- Points an infrared sensor at the floor ahead of a robot, so that it notices a stair's edge.
- Datum: the base plate's underside, 100 mm above the floor, midway between two M4 threads that stand 20 mm apart across the line of sight.
- Sensor: case 28 × 13 × 13 mm with ears, 45.5 mm overall, and two 3.4 mm holes 37 mm apart. It weighs 5 g.
- The middle of its back belongs 20 mm below the plate and 23 mm behind the datum. It looks forward, 25 degrees below level, and meets the floor about 150 mm ahead of the datum.
- Stay 60 mm or more above the floor.
- The angle must survive knocks in transport and cleaning.
- 800 a year.

The angle is what matters here, and one bend fixes it for good, with nothing for a dealer to adjust. I use 3 mm 5052 aluminium: it bends without cracking, needs no coating indoors, and is thick enough to tap.

The foot lies flat under the plate, 46 mm wide and 24 mm long, with two 4.5 mm holes. The tab turns 65 degrees down from it and leans back, so its face looks 25 degrees below level. From there the line of sight falls 80 mm to the floor in 80 / tan 25° = 171 mm.

The tab is 30 mm long. The sensor sits 20 mm down it, clear of the bend and of the foot's screw heads, and the tab ends 71 mm above the floor. Its 46 mm width just covers the sensor's ears. The two M3 threads go straight into the tab, so no nuts have to be held behind it.

The part in FreeCAD (millimetres):

```python
"""Cliff bracket."""

import math
import FreeCAD as App
import Part
from FreeCAD import Vector

BRACKET_T = 3
CLIFF_DIP, CLIFF_PITCH = 25, 37
CLIFF_W, CLIFF_FOOT, CLIFF_TAB, CLIFF_DOWN, CLIFF_FEET = 46, 24, 30, 20, [(-10, -16), (10, -16)]
CLEAR = {2: 2.4, 3: 3.4, 4: 4.5, 5: 5.5, 6: 6.6, 8: 9}
SIDES = (-1, 1)


def pair(at, pitch):
    return [(at[0] + s * pitch / 2, at[1]) for s in SIDES]


def bent(t, start, corner, end):
    """The section of a sheet t thick along a middle line, with inside radii of t."""
    a = (corner - start).normalize()
    b = (end - corner).normalize()
    half = a.getAngle(b) / 2
    back = 1.5 * t * math.tan(half)
    inward = (b - a).normalize()
    centre = corner + inward * (1.5 * t / math.cos(half))
    # normals of the two legs, away from the centre of the bend
    m = (corner - a * back - centre).normalize()
    n = (corner + b * back - centre).normalize()

    outer = [centre + m * (2 * t), centre - inward * (2 * t), centre + n * (2 * t)]
    inner = [centre + n * t, centre - inward * t, centre + m * t]
    start_out, start_in = start + m * (t / 2), start - m * (t / 2)
    end_out, end_in = end + n * (t / 2), end - n * (t / 2)
    edges = [
        Part.LineSegment(start_out, outer[0]).toShape(),
        Part.Arc(*outer).toShape(),
        Part.LineSegment(outer[2], end_out).toShape(),
        Part.LineSegment(end_out, end_in).toShape(),
        Part.LineSegment(end_in, inner[0]).toShape(),
        Part.Arc(*inner).toShape(),
        Part.LineSegment(inner[2], start_in).toShape(),
        Part.LineSegment(start_in, start_out).toShape(),
    ]
    return Part.Face(Part.Wire(edges))


# z points where the sensor looks, and y up the tab
CLIFF_BEND = App.Placement(Vector(0, 0, -BRACKET_T / 2), App.Rotation(Vector(1, 0, 0), 90 + CLIFF_DIP))
CLIFF_SEAT = CLIFF_BEND * App.Placement(Vector(0, -CLIFF_DOWN, BRACKET_T / 2), App.Rotation())


def make_cliff_bracket():
    """The origin lies under the plate, over the bend; the sensor looks toward -y and down."""
    tip = CLIFF_BEND.multVec(Vector(0, -CLIFF_TAB, 0))
    section = bent(BRACKET_T, Vector(0, -CLIFF_FOOT, -BRACKET_T / 2), Vector(0, 0, -BRACKET_T / 2), tip)
    section.translate(Vector(-CLIFF_W / 2, 0, 0))
    bracket = section.extrude(Vector(CLIFF_W, 0, 0))

    holes = [
        Part.makeCylinder(CLEAR[4] / 2, BRACKET_T + 2, Vector(x, y, -BRACKET_T - 1))
        for x, y in CLIFF_FEET
    ]
    for x, y in pair((0, 0), CLIFF_PITCH):
        hole = Part.makeCylinder(3 / 2, BRACKET_T + 2, Vector(x, y, -BRACKET_T - 1))
        holes.append(hole.transformed(CLIFF_SEAT.toMatrix()))
    return bracket.cut(holes)


result = make_cliff_bracket()
Part.show(result)
```
